A robot's torso cover is two formed ABS shells, 3 mm thick, that meet edge to edge at the sides. Low on each side, a block must tie the rear shell to the front one.

Datum: the seam, 400 mm above the floor.
- Outer skin there is about 182 mm from the robot's centre line, curved in plan, and leans inward toward the top by about 13°.
- The rear shell has a 4.5 mm hole 13 mm behind the seam, square to the skin, for an M4 × 10 screw that staff undo for service.
- Nothing of the block may show outside. Inward there is free room to 150 mm from the centre line.

The rear shell weighs about 1.5 kg and hangs on six such points: 2.5 N each, plus knocks. We need 240 a year, two per robot.

The block stays with the front shell and reaches behind the rear one, so the rear shell comes away with its screws alone. It is 48 mm long, half on each side of the seam. The front half gives 24 × 22 = 528 mm² of bond, ample for 2.5 N and knocks.

Its outer face follows the curved, leaning inside of the shells, less 0.1 mm for glue. Powder printing in PA12 makes that face without a tool.

Screws that are undone for service wear a plastic thread, so there is a 5 mm hole for a heat-set M4 insert, square to the skin. It runs on past the 6 mm insert to leave room for the screw's tip.

Both halves are mirror images and both have the hole. One shape, turned round, therefore serves left and right.

The part in build123d (millimetres):

```python
"""Skirt block, as it sits on the robot's left.

The origin is on the floor at the robot's centre line, in the plane of the seam: x points out to the left, y to the rear, z up.
"""

import functools
import math
from build123d import *

WALL = 3
DRAFT = 3
BOND = 0.1
FAR = 400  # from the middle to beyond any cover
HEM_TOP = 351
TORSO_ROWS = [(325, 192, 221, 3.7), (HEM_TOP, 189, 212, 3.7), (390, 184, 191, 3.6), (435, 172, 162, 3.4), (480, 158, 134, 3.2), (530, 149, 117, 3), (575, 154, 121, 3), (630, 160, 127, 3), (720, 164, 132, 3), (870, 164, 137, 3),
              (1010, 164, 140, 3), (1085, 164, 135, 3), (1140, 162, 121, 2.9), (1177, 152, 103, 2.7), (1197, 134, 87, 2.5), (1204, 112, 78, 2.3), (1206, 84, 72, 2.05), (1208, 71, 70, 2), (1213, 69, 69, 2), (1226, 69, 69, 2)]
BACK_Y = 120
WAIST_Z = 530
BLOCK_Z, SKIRT_BLOCK_Z, BLOCK = (790, 1050), 400, (126, 48, 22)  # BLOCK: inner face (of the higher blocks; here it is 160), length, height
SEAM_SCREW_Y = 13
INSERT_D = 5
INSERT_L = 6
CUT = Mode.SUBTRACT


def on(point, way, across=None):
    """A place whose z points along way."""
    return Plane(point, x_dir=across, z_dir=way).location


def block(x0, x1, y0, y1, z0, z1):
    return Solid.make_box(x1 - x0, y1 - y0, z1 - z0, Plane((x0, y0, z0)))


def even(rows, count):
    """Rows at even steps, on curves that pass through the given ones and never overshoot them."""
    steps = [math.dist(a[:3], b[:3]) ** 0.6 for a, b in zip(rows, rows[1:])]
    rates = [[(v - u) / h for u, v in zip(a, b)] for a, b, h in zip(rows, rows[1:], steps)]
    slopes = [rates[0], *([2 * p * q / (p + q) if p * q > 0 else 0 for p, q in zip(a, b)] for a, b in zip(rates, rates[1:])), rates[-1]]
    out = []
    for i in range(count):
        s, k = i * sum(steps) / (count - 1), 0
        while k < len(steps) - 1 and s > steps[k]:
            s, k = s - steps[k], k + 1
        t, h = s / steps[k], steps[k]
        out.append([(1 + 2 * t) * (1 - t) ** 2 * a + t * (1 - t) ** 2 * h * p + t * t * (3 - 2 * t) * b + t * t * (t - 1) * h * q for a, b, p, q in zip(rows[k], rows[k + 1], slopes[k], slopes[k + 1])])
    return out


def neighbours(rows):
    return [(rows[max(k - 1, 0)], row, rows[min(k + 1, len(rows) - 1)]) for k, row in enumerate(rows)]


def half_oval(half, depth, n, angle):
    """A point of half an oval of fullness n; its flanks lean by the draft, and run on past the parting."""
    c, s = math.cos(angle), math.sin(angle)
    r = (abs(c) ** n + max(s, 0) ** n) ** (-1 / n)
    return half * r * c - depth * r * s * c * math.tan(math.radians(DRAFT)), depth * r * s


@functools.cache
def torso_body(inset=0):
    """The front half of the torso as a solid, inset under its skin."""
    def point(row, angle):
        x, y = half_oval(*row[1:], angle)
        return Vector(x, -y, row[0])

    sections = []
    for before, row, after in neighbours(even(TORSO_ROWS, 44)):
        points = []
        for a in (i * math.pi / 20 for i in range(-1, 22)):
            rise = Vector(0, 0, 1) if row in (before, after) else point(after, a) - point(before, a)
            points.append(point(row, a) + (point(row, a + 0.01) - point(row, a - 0.01)).cross(rise).normalized() * inset)
        sections.append(Wire([Edge.make_spline(points, parameters=list(range(len(points)))), Edge.make_line(points[-1], points[0])]))
    return Solid.make_loft(sections)


@functools.cache
def back_body(inset=0):
    """The rear half: the same form turned round, with a flat for the door."""
    return torso_body(inset).rotate(Axis.Z, 180) - block(-200, 200, BACK_Y - inset, 300, WAIST_Z, 1300)


def skin_place(body, start, way):
    """Where a line from start meets the skin, with z along the outward normal."""
    point, normal = min(body.find_intersection_points(Axis(start, way)), key=lambda hit: (hit[0] - Vector(start)).length)
    normal = normal if normal.dot(Vector(way)) < 0 else -normal
    return on(point, normal, Vector(0, 0, 1).cross(normal))


@functools.cache
def seam_places():
    """The screws that hold the rear shell, on both flanks."""
    heights = [SKIRT_BLOCK_Z] + [z + BLOCK[2] / 2 for z in BLOCK_Z]
    return [skin_place(back_body(), (s * FAR, SEAM_SCREW_Y, z), (-s, 0, 0)) for z in heights for s in (1, -1)]


places = seam_places()
inner = 160
low = SKIRT_BLOCK_Z - BLOCK[2] / 2

with BuildPart() as piece:
    add(torso_body(WALL + BOND) & block(inner, 200, -BLOCK[1] / 2, 0, low, low + BLOCK[2]))
    mirror(about=Plane.XZ)
    with Locations(places[0], Rot(0, 0, 180) * places[1]):
        Cylinder(INSERT_D / 2, 2 * (WALL + INSERT_L + 3), mode=CUT)

result = piece.part
```
